A hatch in the back of a scale's display case lets the user change the battery. This part closes it.
- Datum: centre of the hatch on the case's outer face; y up, z outward, in mm.
- The hatch is 108 x 72.2 in a 2.5 wall.
- The battery, 101 x 70 and 0.72 kg, has its face at z -1.5. It mustn't rattle. Two soft foam pads, 12 x 24 x 5, will be stuck inside at x ±43 to press on it.
- Two 2.9 x 8 tapping screws come through the case's side walls at y 20, z -5. Those walls' inner faces are at x ±57.7, and the hatch's sides are notched there.
- Mains parts share the case, so it must not feed a flame.
- 20,000 a year; opened with a screwdriver.

The battery nearly fills the hatch, so there is no room behind the face for screw bosses. The cover holds at its edges.

Two lips, 1.8 mm thick, fit inside the hatch's sides. At the bottom each ends in a toe that slides 3.3 mm under the hatch's edge; near the top each has a boss for a side screw, 0.2 mm short of the case's wall. The user hooks the cover in, swings it shut and drives two screws.

It is moulded in flame-retardant ABS, 117 x 75 mm, so it laps over the hatch all round. The face is 2.4 mm thick inside a 4.5 mm rim. That leaves 3.6 mm for the 5 mm foam, which is squeezed by 28% and keeps the battery quiet. Four cross ribs stiffen the face and stop 0.5 mm short of the battery, so a hard knock lands on them and not on the foam alone. Notches at the edge help to lift it.

The part in FreeCAD (millimetres):

```python
"""Battery cover. Two lips locate it in the hatch. Their toes slide in under its lower edge, and a screw goes into each near the top."""

import math
import FreeCAD as App
import Part
from FreeCAD import Vector

WALL = 2.5
DRAFT = 1
WEDGE = 42
BACK = 63.5
DESK = App.Rotation(Vector(1, 0, 0), -WEDGE)
CENTRE_X = 61
COVER_W, COVER_H, COVER_T, COVER_WALL, COVER_Y = 117, 75, 4.5, 2.4, -23
HATCH_H = 72.2
LIP_X = 52.8
LIP_T = 1.8
LIP_H = 7.5
TOE_L = 3.5
COVER_RIB_YS = (-30, -15, 15, 30)
COVER_SCREW = (20, -5)
COVER_BOSS = 6.4
BATTERY_T = 47
SHELF_Z = 15
PILOT = 2.3


def slope(degrees):
    return math.tan(math.radians(degrees))


def outline(w, l, r, z, at):
    x, y = w / 2 - r, l / 2 - r
    corners = [Vector(at[0] + i * x, at[1] + j * y, z) for i, j in ((1, 1), (-1, 1), (-1, -1), (1, -1))]
    if not r:
        return Part.makePolygon(corners + corners[:1])
    arcs = [Part.makeCircle(r, c, Vector(0, 0, 1), 90 * i, 90 * i + 90) for i, c in enumerate(corners)]
    edges = []
    for arc, following in zip(arcs, arcs[1:] + arcs[:1]):
        edges += [arc, Part.makeLine(arc.Vertexes[-1].Point, following.Vertexes[0].Point)]
    return Part.Wire(edges)


def slab(w, l, r, z, h, draft, at=(0, 0)):
    """A rounded rectangle at level z, drawn over the height h."""
    inset = abs(h) * slope(draft)
    start = outline(w, l, r, z, at)
    end = outline(w - 2 * inset, l - 2 * inset, r - inset if r else 0, z + h, at)
    return Part.makeLoft([start, end], True, True)


COVER_SCREW_AT = DESK.multVec(Vector(0, COVER_Y + COVER_SCREW[0], BACK + COVER_SCREW[1]))
SIDE_X = CENTRE_X - COVER_SCREW_AT.z * slope(DRAFT)
TOE = [(0.2 - HATCH_H / 2 - y, -z) for y, z in ((0, 0), (0, WALL + 0.1), (TOE_L - 1, WALL + 0.1), (TOE_L, WALL + 0.8))]  # the notch that takes the hatch's edge

under, boss_l = COVER_T - COVER_WALL, SIDE_X - WALL - 0.2 - LIP_X + LIP_T / 2

cover_pilot = Part.makeCylinder(PILOT / 2, SIDE_X - LIP_X + LIP_T, Vector(LIP_X - LIP_T, *COVER_SCREW), Vector(1, 0, 0))

profile = [
    (1 - COVER_H / 2, under),
    (1 - COVER_H / 2, 0),
    *TOE,
    (TOE[-1][0] + 0.2, -LIP_H),
    (COVER_RIB_YS[-1] - 2, -LIP_H),
    (COVER_RIB_YS[-1] + 1.5, under),
]
points = [Vector(0, y, z) for y, z in profile]
lip = Part.Face(Part.makePolygon(points + points[:1])).extrude(Vector(COVER_W / 2, 0, 0))
lip = lip.common(slab(LIP_T, 2 * COVER_H, 0, under, -under - LIP_H, 0.6, at=(LIP_X, 0)))
lip = lip.fuse(slab(boss_l, COVER_BOSS, 0, under, COVER_SCREW[1] - COVER_BOSS / 2 - under, 0.6, at=(LIP_X + (boss_l - LIP_T) / 2, COVER_SCREW[0])))
lip = lip.cut(cover_pilot)
lips = [lip, lip.mirror(Vector(0, 0, 0), Vector(1, 0, 0))]

cover = slab(COVER_W, COVER_H, 2, 0, COVER_T, 3)
cover = cover.makeFillet(1.5, [e for e in cover.Edges if e.BoundBox.ZMin > COVER_T - 0.1])
cover = cover.cut(slab(COVER_W - 2.8, COVER_H - 2.8, 0.8, 0, under, 3))
cover = cover.cut(slab(5, COVER_H + 4, 0, 0, 1.5, 3))  # notches to lift it by

# the ribs stand just clear of the battery
ribs = [slab(2 * LIP_X, 1.2, 0, under, SHELF_Z + BATTERY_T + 0.5 - BACK - under, 1, at=(0, y)) for y in COVER_RIB_YS]

result = cover.multiFuse(lips + ribs).removeSplitter()
Part.show(result)
```
